An electronics tower stands at the back of a machine. This part is its outer skin: both sides and the roof. Datum: deck level and the tower's front face.

1. It wraps two upright steel frames, 717 mm wide and reaching 483.5 mm above the deck, with upper corners of 23.5 mm radius. They stand 2 to 5 mm and 265.5 to 268.5 mm behind the front face, and are joined to it for good.
2. The rear cover's outer face is 290 mm behind the front.
3. The sides hang below the deck, over the upper part of the cabinet's beams. They continue the lower edge of the console's side plates, which ends 100 mm below the deck at the front face and falls 20 mm in the next 290. Doors begin 150 mm below the deck.
4. The roof bears 13 kg of instruments, and an M16 signal lamp 40 mm right of the middle, 240 mm back.
5. Clean room; 60 a year.

Sides and roof could be three sheets, but then two long corner welds would have to be dressed where everyone sees them. One sheet of 1.5 mm DC01, laser-cut and bent at two corners, has no seam. The outside radius is 25 mm, so that the inside lies on the frames' 23.5 mm corners.

The shell is 720 mm wide, 290 mm deep and 485 mm high above the deck. The frames inside support the roof near its front and rear edges, so it needs no ribs of its own. They also hold the sides square while the shell is welded to them.

The lower edges are cut on a slope, from 100 mm below the deck at the front to 120 mm at the back. That continues the console's line and stays 30 mm above the doors. A 16.5 mm hole takes the lamp. The shell is coated together with the welded body.

The model, in build123d:

```python
"""Tower shell."""

from functools import cache
from build123d import *

CUT = Mode.SUBTRACT
HALF = 360  # half the width of console and tower
CHEEK_REAR_H = 99
TOWER_D, TOWER_H, TOWER_R, SHELL_T, SHELL_SKIRT = 290, 485, 25, 1.5, (CHEEK_REAR_H + 1, 120)
ROUND_THREAD = 16
BEACON_AT = (40, 240)


def top(pattern, z):
    return [Pos(x, y, z) for x, y in pattern]


SKETCH_PLANE = {"z": (Plane.XY, 1), "x": (Plane.YZ, 1), "y": (Plane.XZ, -1)}


def outline(points, plane=Plane.XY):
    """A polygon; a third number rounds that corner."""
    with BuildSketch(plane) as sketch:
        Polygon(*[p[:2] for p in points], align=None)
        for p in points:
            if len(p) > 2 and p[2]:
                fillet(sketch.vertices().sort_by_distance((p[0], p[1], 0))[0], p[2])
    return sketch.sketch


def prism(points, axis, start, end, mode=Mode.ADD):
    plane, sign = SKETCH_PLANE[axis]
    extrude(outline(points, plane.offset(sign * start)), end - start, dir=plane.z_dir * sign, mode=mode)


def drill(seats, d, depth):
    with Locations(*seats):
        Hole(d / 2, depth)


def band(path, t):
    """The section of a bent strip: its outer face runs along the path, which turns left, and the metal lies to the left."""
    ways = [(Vector(b[:2]) - Vector(a[:2])).normalized() for a, b in zip(path, path[1:])]
    inner = []
    for p, a, b in zip(path, [ways[0]] + ways, ways + [ways[-1]]):
        shift = Vector(-a.Y - b.Y, a.X + b.X) * (t / (1 + a.dot(b)))
        inner.append((p[0] + shift.X, p[1] + shift.Y, p[2] - t if len(p) > 2 else 0))
    return list(path) + inner[::-1]


@cache
def make_tower_shell():
    near, far = SHELL_SKIRT
    with BuildPart() as shell:
        prism(band([(HALF, -far), (HALF, TOWER_H, TOWER_R), (-HALF, TOWER_H, TOWER_R), (-HALF, -far)], SHELL_T), "y", 0, TOWER_D)
        prism([(0, -near), (0, -far), (TOWER_D, -far)], "x", -HALF, HALF, CUT)
        drill(top([BEACON_AT], TOWER_H), ROUND_THREAD + 0.5, SHELL_T)
    return shell.part


result = make_tower_shell()
```
